An electrical carrier is needed 3,000 times a year for a bench spectrophotometer on 100 to 240 V, IP20, to earth its metal parts and present the sockets at the back. In mm from the case's middle and the table, it rests on floor bosses at z 14.5, x ±190, y -141, -20 and 190, (5,-141) and (95,200), and fills a rear opening up to 390 wide from z 19 to 99, inside y 225.3. It carries three M5 pillars under the optics at (-188,-45), (84,-128) and (180,164), a 170 x 120 main board at (-5,162.5) with sockets facing rearward, supplies at (-152,62) and (-74,30), a 60 mm fan at x 150, z 68, and at x -155, z 65 an inlet that snaps into 1.5 mm and is pushed with 50 N; air rises at (100,-60), a 20 mm drain tower at (-164,-105), and two 6.5 mm bosses for the air grid's screws at (52,-60) and (148,-60), up to z 16.2.

Everything that needs earthing should meet in one piece of metal. I cut floor and rear panel from one galvanised steel sheet and fold it once, so no screwed joint lies in the earth path between them.

The sheet is 1.5 mm thick because the inlet's snaps need that. A plug pushed with 50 N, about 36 mm above the fold, bends a 100 mm strip with 50 x 36 / (100 x 1.5² / 6) = 48 MPa. The steel's strength is at least 270 MPa.

The panel is 408 mm wide and reaches z 105, so it overlaps the opening by at least 9 mm at each side and 6 mm at the top. Nine slots in front of the fan are 4 mm wide and keep fingers out.

Six slots of 8 x 70 mm let air through the floor, and a 22 mm hole clears the drain tower by 1 mm. Pairs of small slots leave bridges for cable ties. The laser cuts all of these in the same pass.

CAD program (build123d, mm):

```python
"""Chassis."""

from math import sqrt
from build123d import *

AIR_AT = (100, -60)
GRID_HOLES = [(-48, 0), (48, 0)]
DRAIN_AT = (-164, -105)
SHEET, CHASSIS_Z, CHASSIS_X, CHASSIS_FRONT, REAR_Y, REAR_TOP = 1.5, 16, 204, -150, 225, 105
CHASSIS_SCREWS = [(x, y) for x in (-190, 190) for y in (-141, -20, 190)] + [(5, -141), (95, 200)]
PCB = 1.6
MAIN_AT = (-5, 162.5, CHASSIS_Z + 6.5)
MAIN_HOLES = [(x, y) for x in (-80, 0, 80) for y in (-54, 54)]
PORTS = {"USB-A": (-55, 16, 9, 3.9), "USB-B": (-25, 14, 13, 5.6), "RJ45": (25, 18, 15.5, 6.8)}  # x on the board, cut-out, its height
SUPPLY_AT, SUPPLY_HOLES = (-152, 62), [(x, y) for x in (-38.5, 38.5) for y in (-52.5, 52.5)]
BALLAST_AT, BALLAST_HOLES = (-74, 30), [(0, -42), (0, 42)]
INLET_AT, FAN_AT, EARTH_AT = (-155, 65), (150, 68), (-120, 185)
FAN_HOLES = [(x, z) for x in (-25, 25) for z in (-25, 25)]
TIES = {"USB": [(-22, y, 90) for y in (55, -40, -135)], "Tag": [(32, y, 90) for y in (55, -40, -135)]}
POSTS, POST_HOLE = [(-188, -45), (84, -128), (180, 164)], 5.8  # their seats are left bare and earth the bench
CLEAR = 3.4
CUT, KEEP = Mode.SUBTRACT, Mode.INTERSECT


def spots(place, points):
    return [tuple((place * Pos(*p)).position)[:2] for p in points]


GRID_SCREWS = spots(Pos(*AIR_AT), GRID_HOLES)


def rect(x0, x1, y0, y1, r=0):
    with BuildSketch() as sketch:
        with Locations(((x0 + x1) / 2, (y0 + y1) / 2)):
            RectangleRounded(x1 - x0, y1 - y0, r) if r else Rectangle(x1 - x0, y1 - y0)
    return sketch.face()


def patch(at, w, h, r=0):
    return rect(at[0] - w / 2, at[0] + w / 2, at[1] - h / 2, at[1] + h / 2, r)


def prism(face, z0, z1, draft=0):
    """The face, extruded from z0 to z1; it narrows toward z1."""
    face, way = face if face.normal_at().Z > 0 else -face, (0, 0, abs(z1 - z0))
    solid = Solid.extrude_taper(face, way, draft) if draft else Solid.extrude(face, way)
    return Pos(0, 0, z0) * (solid if z1 > z0 else solid.mirror(Plane.XY))


MAIN_POSTS = spots(Pos(MAIN_AT), MAIN_HOLES)
BALLAST_SCREWS = spots(Pos(*BALLAST_AT), BALLAST_HOLES)
SUPPLY_SCREWS = spots(Pos(*SUPPLY_AT), SUPPLY_HOLES)


def chassis_floor():
    with BuildSketch() as sketch:
        add(rect(-CHASSIS_X, CHASSIS_X, CHASSIS_FRONT, REAR_Y - 2 * SHEET))
        fillet(sketch.vertices().group_by(Axis.Y)[0], 4)
        for points, d in ((CHASSIS_SCREWS, 3.8), (BALLAST_SCREWS + SUPPLY_SCREWS, CLEAR), (POSTS, POST_HOLE), (MAIN_POSTS, 4.2), ([EARTH_AT], 4), (GRID_SCREWS, 9), ([DRAIN_AT], 22)):
            with Locations(points):
                Circle(d / 2, mode=CUT)
        with Locations(AIR_AT), GridLocations(12, 0, 6, 1):
            SlotOverall(70, 8, rotation=90, mode=CUT)
        with Locations([Location((x, y), a) for lane in TIES.values() for x, y, a in lane]), GridLocations(0, 7, 1, 2):
            Rectangle(5, 2.5, mode=CUT)
    return sketch.face()


def chassis_rear():
    """Drawn in x and z."""
    with BuildSketch() as sketch:
        add(rect(-CHASSIS_X, CHASSIS_X, CHASSIS_Z + SHEET, REAR_TOP))
        fillet(sketch.vertices().group_by(Axis.Y)[-1], 4)
        add([patch(INLET_AT, 27.5, 47.5, 1)] + [patch((MAIN_AT[0] + x, MAIN_AT[2] + PCB + z), w, h, 0.5) for x, w, h, z in PORTS.values()], mode=CUT)
        with Locations(FAN_AT):
            with Locations(FAN_HOLES):
                Circle(2.6, mode=CUT)
            for x in range(-24, 25, 6):
                with Locations((x, 0)):
                    SlotOverall(2 * round(sqrt(28 ** 2 - x * x)), 4, rotation=90, mode=CUT)
    return sketch.face()


with BuildPart() as part:
    add([prism(chassis_floor(), CHASSIS_Z - SHEET, CHASSIS_Z), Plane.XZ.location * prism(chassis_rear(), -REAR_Y, SHEET - REAR_Y)])
    with BuildSketch(Plane.YZ), Locations((REAR_Y - 2 * SHEET, CHASSIS_Z + SHEET)):
        Circle(2 * SHEET)
        Circle(SHEET, mode=CUT)
        Rectangle(9, 9, align=(Align.MIN, Align.MAX), mode=KEEP)
    extrude(amount=CHASSIS_X, both=True)

result = part.part
```
